Holds a servo motor behind an electric cylinder, in line with its screw.
- Datum: the end face of the cylinder's coupling housing. It has a 70 mm bore and four M8 threads, 17 deep, at 44 mm from the axis: top, bottom, left and right.
- Motor: flange 126 mm square, 10 thick, with four 9 mm holes on a 130 mm circle at 45°; pilot 110 diameter, 3.5 long; shaft 24 x 50, which must not pass the datum.
- The motor's screws are driven from the motor's side and must come out without disturbing the rest.
- Coupling: 55 mm diameter, partly inside this part.
- Motor mass 17 kg, overhung by about 200 mm from the datum; peak torque 32 N·m.
- Factory air with splashes. Quantity: 500 a year.

The motor has to come off alone, so the adapter stays on the housing with its own screws. These sit at 44 mm from the axis, on the cross, while the motor's threads sit on the diagonals. Their 15 mm counterbores start 16 mm above the datum and open inside the 110 mm pilot recess. A key reaches them once the motor is off, and the motor's flange covers them afterwards. An M8 x 30 then holds 14 mm in the housing.

The motor's M8 threads are tapped 17 deep in the rear face. An M8 x 25 through the 10 mm flange uses 15 of them.

The part is 50 mm long, so the motor shaft ends at the datum. It is 126 mm square to match the flange. A 70 mm spigot and the 4 mm deep recess centre both sides, and a 62 mm bore clears the coupling.

At 500 a year it is milled from a 6061-T6 block and anodised.

Between bare metal faces, splashes would creep in to the coupling. Both joint faces therefore get flange sealant at assembly, and the motor's face gets it afresh whenever the motor has been off.

CAD program (CadQuery, mm):

```python
"""Inline servo adapter. The flange sealant on its two joint faces is not drawn."""

import math
import cadquery as cq

FIT = 0.05  # play of a spigot in its bore
LEAD_IN = 0.5
COUPLING_BORE = 70
ADAPTER_SPIGOT_L = 4
INLINE_BOLTS = [(44, 0), (0, 44), (-44, 0), (0, -44)]
ADAPTER_L, ADAPTER_R, ADAPTER_BORE, ADAPTER_RECESS = 50, 10, 62, 4  # bore and recess
INLINE_ADAPTER = 126
ADAPTER_GRIP = 16  # under the heads of the sunk screws
M8 = dict(d=8, core=6.8, clear=9, seat=15, tap=17, drill=21)
SERVO_CIRCLE = 130
SERVO_PILOT = 110


def drill_point(d):
    """Height of a 140 degree drill's point."""
    return d / 2 * math.tan(math.radians(20))


def tapped(size):
    """Tapped hole with its drill point, from the origin down."""
    thread, core = size["d"] / 2, size["core"] / 2
    return (
        cq.Workplane("XZ")
        .polyline([
            (0, 0),
            (thread, 0),
            (thread, -size["tap"]),
            (core, -size["tap"]),
            (core, -size["drill"]),
            (0, -size["drill"] - drill_point(size["core"])),
        ])
        .close()
        .revolve(360, (0, 0), (0, 1))
        .val()
    )


def adapter_blank(side, pilot):
    spigot = (
        cq.Workplane("XY")
        .circle((COUPLING_BORE - FIT) / 2)
        .extrude(-ADAPTER_SPIGOT_L)
        .faces("<Z")
        .edges()
        .chamfer(LEAD_IN)
    )
    return (
        cq.Workplane("XY")
        .box(side, side, ADAPTER_L, centered=(True, True, False))
        .edges("|Z")
        .fillet(ADAPTER_R)
        .union(spigot)
        .faces(">Z")
        .workplane(origin=(0, 0, 0))
        .circle(pilot / 2)
        .cutBlind(-ADAPTER_RECESS)
        .faces(">Z")
        .edges(cq.selectors.RadiusNthSelector(-1))
        .chamfer(LEAD_IN)
        .faces(">Z")
        .workplane(origin=(0, 0, 0))
        .circle(ADAPTER_BORE / 2)
        .cutThruAll()
    )


tapped_hole = tapped(M8)

adapter = (
    adapter_blank(INLINE_ADAPTER, SERVO_PILOT)
    .faces(">Z")
    .workplane(offset=-ADAPTER_RECESS, origin=(0, 0, 0))
    .pushPoints(INLINE_BOLTS)
    .cboreHole(M8["clear"], M8["seat"], ADAPTER_L - ADAPTER_RECESS - ADAPTER_GRIP)
    .faces(">Z")
    .workplane(origin=(0, 0, 0))
    .polarArray(SERVO_CIRCLE / 2, 45, 360, 4)
    .eachpoint(lambda loc: tapped_hole.moved(loc), useLocalCoordinates=True, combine="cut")
)

result = adapter
```
